Scrap falls through a granulator's throat onto the rotor. Behind the rotor, a plate must lead it from the throat's edge to the rear bed knife. Datum: the rotor's axis, y rearward, z up.
- The throat's rear edge is at y 76, in a top plate with its underside at z 113.8.
- The rotor's knives sweep a 254 circle, rising on this side.
- The bed knife's upper face begins at y 132.5. It is at z 20 in the middle and slants 2.5° up to the right. Knife and plate must not touch; a sponge strip 4 x 25 behind the plate seals the gap.
- The plate is welded between side walls 304 apart and tilts away with them. Below about z 30, fixed cheeks stand in the same planes.
- A lump jammed at stall is dragged along the plate with 171 N m / 0.127 m = 1,350 N. Wedged between knife and plate, with friction of 0.3, it presses on the plate with up to 1,350 / 0.3 = 4,500 N.
- Paint must not reach the regrind.
- 200 a year.

Two flat faces follow this path: a slope of about 41° from the throat, then an upright foot over the knife. One bend in a 6 mm S235 sheet makes both, with no seam where scrap could hang.

The slope passes the knives' circle by 6.6. The foot's face is at y 134, only 1.5 behind the knife's front corner, so little of a ledge is left. Its lower edge is cut at the knife's 2.5° and ends 1 above it along the whole length. The flat back of the foot is high enough for the sponge strip.

Up to z 32 both ends are cut back by 2, because there the plate moves past fixed cheeks. Above that it fills the 304 between the walls it is welded to. At the top, the square-cut end meets the top plate with its rear corner and needs no bevel.

For the jam, the slope alone as a strip 75 wide, held at both ends, would see 4,500 x 304/8 ÷ 450 mm³ = 380 MPa; S235 yields at 235. So it needs its other two edges, and the weld to the top plate must run the full length. Between that weld and the bend, a strip 75 wide sees at most 4,500 x 75/4 ÷ 450 mm³ = 188 MPa. The bend then carries 2,250 N, which the slant turns into 3,000 N in the plane of the foot. The foot is 40 deep in the middle and sees 3,000 x 304/4 ÷ 1,600 mm³ = 143 MPa, even if its ends only rest. The face toward the rotor is left unpainted.

The part in CadQuery (millimetres):

```python
"""Rear throat plate.

x runs to the right from the middle of the throat, y to the rear from the rotor's axis, z up from the floor: the rotor's axis is at z 538.2 (AXIS_Z).
"""

from math import atan2, cos, radians, sin, tan
import cadquery as cq

BASE_TOP = 465
PLATE_T = 15
DECK_Z = BASE_TOP + PLATE_T
BED_Z = DECK_Z + 1
HALF = 152  # half the width of chamber, throat and mouth
WALL_X = HALF + PLATE_T
BEARING_H = 57.2
AXIS_Z = BED_Z + BEARING_H
SLANT = 2.5
BED_KNIFE_T = 20
CHAMBER_Y = 220
CHAMBER_TOP = 652
THROAT = (-178, 76)
THROAT_T = 6
THROAT_KNEES, THROAT_GAP, THROAT_END_GAP = [(-140, 582), (134, 598)], 1, 2
PARTING_Z = AXIS_Z + 8
PARTING_KNEE = 25
PARTING_SLOPE = 11


def parting(y, rise=0):
    """A point on the line where cheek and chamber side part, or so far over it: level in front of the shaft, rising behind."""
    return y, PARTING_Z + max(y - PARTING_KNEE, 0) * tan(radians(PARTING_SLOPE)) + rise


knee = THROAT_KNEES[1]
top = (THROAT[1] + 2, CHAMBER_TOP - 4.5)
bend = atan2(knee[0] - top[0], top[1] - knee[1])  # from the vertical
outer_knee = (knee[0] + THROAT_T, knee[1] + THROAT_T * tan(bend / 2))
outer_top = (top[0] + THROAT_T * cos(bend), top[1] + THROAT_T * sin(bend))

# the bent sheet
plate = (
    cq.Workplane("YZ")
    .workplane(offset=-HALF)
    .polyline([top, knee, (knee[0], AXIS_Z), (outer_knee[0], AXIS_Z), outer_knee, outer_top])
    .close()
    .extrude(2 * HALF)
    .edges(cq.selectors.NearestToPointSelector((0, *knee)))
    .fillet(THROAT_T)
    .edges(cq.selectors.NearestToPointSelector((0, *outer_knee)))
    .fillet(2 * THROAT_T)
)

# the room of the rear bed knife, and the gap over its slanting upper face
slant = radians(SLANT)
knife_top = cq.Plane(
    origin=(-BED_KNIFE_T / 2 * sin(slant), 0, AXIS_Z + BED_KNIFE_T / cos(slant)),
    xDir=(-cos(slant), 0, -sin(slant)),
    normal=(-sin(slant), 0, cos(slant)),
)
knife_space = (
    cq.Workplane(knife_top)
    .workplane(offset=THROAT_GAP)
    .rect(2 * WALL_X, 2 * CHAMBER_Y)
    .extrude(-(BEARING_H + THROAT_GAP))
)

# clears the cheeks
cheek_top = parting(knee[0] + THROAT_T, THROAT_END_GAP)[1]
cheeks = (
    cq.Workplane("XY", origin=(0, 0, BED_Z))
    .pushPoints([(s * (HALF - THROAT_END_GAP / 2), 0) for s in (-1, 1)])
    .rect(THROAT_END_GAP, 2 * CHAMBER_Y)
    .extrude(cheek_top - BED_Z)
)

result = plate.cut(knife_space).cut(cheeks)
```
